- Job: a lower long member of the box frame that carries a cleaning head at the end of a boom. Ten a year.
- Datum: the middle of its length.
- Upright posts, 40 square, stand on it at ±190 and ±1,253. They lead to a like member above.
- Cross ties, 40 square, meet its inner side at ±80 and ±1,253.
- End covers leave 2,546 between their inner faces.
- Thin cover panels lie on its outer side, held by 4.8 tapping screws at ±250, ±720 and ±1,190, at mid-height.
- When the head is taken off, its 260 kg stand on this member and its twin, on trestles near the end posts.
- Its weight acts at the boom's full reach. Steam and rain.

Weight at the end of a boom is costly, and the place is wet, so the rail is 6061-T6 square tube, sawn to 2,546 to fill the room between the end covers. The section is 40 × 40, like the posts and ties, so all faces lie flush for welding and for the panels.

The wall is 4 mm. On the trestles each rail takes about 1.28 kN, half at each inner post. If it stood alone, 640 N × 1,063 mm = 0.68 kN m on 6,300 mm³ would be 108 MPa. That is high beside a weld in this alloy, but the upper member is tied to it by the posts and shares the bending.

Six 3.8 mm holes go through the outer wall only, as pilots for the tapping screws. Four millimetres of wall give these a good hold without nuts, which nobody could reach inside a closed tube.

The part in CadQuery (millimetres):

```python
"""Bottom rail."""

import cadquery as cq

BOX = (2550, 360, 580)
SHEET = 2
TUBE = 40
TUBE_WALL = 4
END_X = BOX[0] / 2 - SHEET - TUBE / 2
PANEL_SCREW_XS = (250, 720, 1190)
SIDES = (-1, 1)
PILOT = 3.8  # for 4.8 tapping screws


def box_rail(screw_y):
    """Its screws enter from -x."""
    half = END_X + TUBE / 2
    bore = TUBE - 2 * TUBE_WALL
    tube = cq.Workplane("XY").rect(TUBE, TUBE).rect(bore, bore).extrude(half, both=True)
    holes = (
        cq.Workplane("YZ", origin=(-TUBE / 2, 0, 0))
        .pushPoints([(screw_y, s * x) for x in PANEL_SCREW_XS for s in SIDES])
        .circle(PILOT / 2)
        .extrude(TUBE_WALL)
    )
    return tube.cut(holes)


result = box_rail(0)
```
